This part closes the right end of a sampler's hollow beam and carries a belt drive inside it; y runs back and z up from the beam's lower front edge, and the beam is 88 mm deep and 92.5 mm high, crowned to 95.4, with M3 threads at (5.5, 4.5), (82.5, 4.5), (5.5, 89) and (82.5, 89). The drive bears on it from y 6 to 35 and has M3 threads at y 29, z 29 and 66, while its belt pulls inward with 90 N at y 63.5; cables cross from the front chamber to the back between z 10 and 25, and a bar, y 82 to 88 and z 51.5 to 67.5, reaches 10 mm past the beam and is screwed down from behind with one M3 screw, 5 mm past the beam at z 59.5. It also takes a 3 mm lamp in front at z 18, a name plate of 56 × 70 mm, and a bracket underneath with two M4 screws at y 56 and 72, 7.5 mm past the beam; 150 a year, indoors.

The belt pulls outside the drive's seat. About the seat's front edge, 90 N at 57.5 mm against screws at 23 mm puts 225 N on the two M3 screws, so I want solid metal under their heads. The cap is milled from aluminium plate, 15 mm thick, in the beam's own crowned outline.

Inside, a pocket 11 mm deep lets the cables turn round the end of the beam's web, and at least 3 mm of wall remains outside it. A second pocket, 10.5 mm deep, seats the bar, with a thread for its screw. The drive's screw heads lie 8 mm deep, and the name plate in its 0.8 mm recess covers them. That hides them, but the plate must come off before the drive can be unscrewed from the cap.

The lamp's hole runs from the front face into the cable pocket, so its leads need no other way. The M4 threads from below end under the pocket. A shallow groove runs between the front screws.

The model, in OpenSCAD:

```openscad
// Right cap.

$fn = 96;
eps = 0.01;

// M3 screws
CLEARANCE = 3.4;
COUNTERBORE = 6.2;

BLOCK_T = 12;
BLOCK_SCREWS = 18.5;
BEAM_AT = [-302, 190, 235];
BEAM_L = 827;
BEAM_D = 88;
BEAM_H = 92.5;
BEAM_CROWN = 4.5;
CAP_T = 15;
BEAM_CORNERS = [for (y = [5.5, 82.5], z = [4.5, 89]) [y, z]];
X_MIDDLE = 47.5;
X_RAILS = 24;
X_GEAR_Y = 35;
CAP_POCKET = [[4, 85], [10, 25], 11];
BEAM_LAMP = [7, 18];
TYPE_PLATE = [[16, 72], [12, 82], 0.8];
CAP_GROOVE = [[4, 7], [9, 84.5], 1];  // in the end face, between the front screws
LUG_H = 6;
SLOT_BAR_Y = [BEAM_D - 6, BEAM_D];
SLOT_BAR_Z = [X_MIDDLE + LUG_H / 2 + 1, X_MIDDLE + X_RAILS - LUG_H / 2 - 1];
SLOT_BAR_LAP = 10;
BRACKET_T = 2.5;
BRACKET = [540, 254, 235];  // under the outer end of the cap

CAP_END = BEAM_L + CAP_T;

function unit(v) = v / norm(v);

// The arc that rounds corner p of a clockwise outline, between its neighbours a and b.
function corner(a, p, b, r, steps = 24) =
    let (
        back = unit(a - p),
        on = unit(b - p),
        half = acos(back * on) / 2,
        centre = p + unit(back + on) * r / sin(half),
        first = p + back * r / tan(half) - centre,
        start = atan2(first[1], first[0]),
        sweep = 180 - 2 * half
    )
    [for (i = [0 : steps])
        let (angle = start - sweep * i / steps)
        centre + r * [cos(angle), sin(angle)]];

module cap_outline() {
    points = [[0, 0], [0, BEAM_H], [BEAM_D / 2, BEAM_H + BEAM_CROWN], [BEAM_D, BEAM_H], [BEAM_D, 0]];
    radii = [1, 4, 300, 4, 1];
    n = len(points);
    polygon([for (i = [0 : n - 1])
        each corner(points[(i + n - 1) % n], points[i], points[(i + 1) % n], radii[i])]);
}

// Extrudes a profile drawn in y, z from one x to another.
module prism(x) {
    translate([x[0], 0, 0])
        rotate([90, 0, 90])
            linear_extrude(x[1] - x[0])
                children();
}

// A box between three pairs of coordinates; its edges along x are rounded.
module slab(x, y, z, r) {
    prism(x)
        translate([y[0] + r, z[0] + r])
            offset(r)
                square([y[1] - y[0] - 2 * r, z[1] - z[0] - 2 * r]);
}

// A blind tapped hole: the thread, and the drilled core beyond it.
module tap(d, depth, pitch) {
    core = (d - pitch) / 2;
    end = depth + 1.6 * pitch;
    rotate_extrude()
        polygon([[0, -eps], [d / 2, -eps], [d / 2, depth], [core, depth], [core, end], [0, end + 0.36 * core]]);
}

// A clearance hole below a counterbore; the head bears at the origin.
module clear(sunk, grip) {
    translate([0, 0, -sunk - eps])
        cylinder(d = COUNTERBORE, h = sunk + eps);
    translate([0, 0, -eps])
        cylinder(d = CLEARANCE, h = grip + 2 * eps);
}

difference() {
    prism([BEAM_L, CAP_END])
        cap_outline();

    // cable way round the web
    slab([BEAM_L - eps, BEAM_L + CAP_POCKET[2]], CAP_POCKET[0], CAP_POCKET[1], 3.5);

    // seat of the slot bar
    slab([BEAM_L - SLOT_BAR_LAP - 0.5, BEAM_L + SLOT_BAR_LAP + 0.5],
         [SLOT_BAR_Y[0], BEAM_D + 9],
         [SLOT_BAR_Z[0] - 3.5, SLOT_BAR_Z[1] + 3.5], 3.5);

    // slot bar screw
    translate([BEAM_L + SLOT_BAR_LAP / 2, SLOT_BAR_Y[0], (SLOT_BAR_Z[0] + SLOT_BAR_Z[1]) / 2])
        rotate([90, 0, 0])
            tap(3, 12 - (SLOT_BAR_Y[1] - SLOT_BAR_Y[0]) + 1.5 * 0.5, 0.5);

    slab([CAP_END - CAP_GROOVE[2], CAP_END + 1], CAP_GROOVE[0], CAP_GROOVE[1], 1.4);

    // cap screws
    for (p = BEAM_CORNERS)
        translate([BEAM_L + 11.5, p[0], p[1]])
            rotate([0, -90, 0])
                clear(CAP_T - 11.5, 11.5);

    // bracket screws
    for (y = [-8, 8])
        translate(BRACKET - BEAM_AT + [-CAP_T / 2, y, 0])
            tap(4, 8 - BRACKET_T + 1.5 * 0.7, 0.7);

    // type plate
    slab([CAP_END - TYPE_PLATE[2], CAP_END + eps], TYPE_PLATE[0], TYPE_PLATE[1], 3.5);

    // gear block screws
    for (z = [-BLOCK_SCREWS, BLOCK_SCREWS])
        translate([BEAM_L + 7, X_GEAR_Y - BLOCK_T / 2, X_MIDDLE + z])
            rotate([0, -90, 0])
                clear(8, 7);

    // beam lamp
    translate([BEAM_L + BEAM_LAMP[0], -eps, BEAM_LAMP[1]])
        rotate([-90, 0, 0])
            cylinder(d = 3.1, h = 6 + eps);
}
```
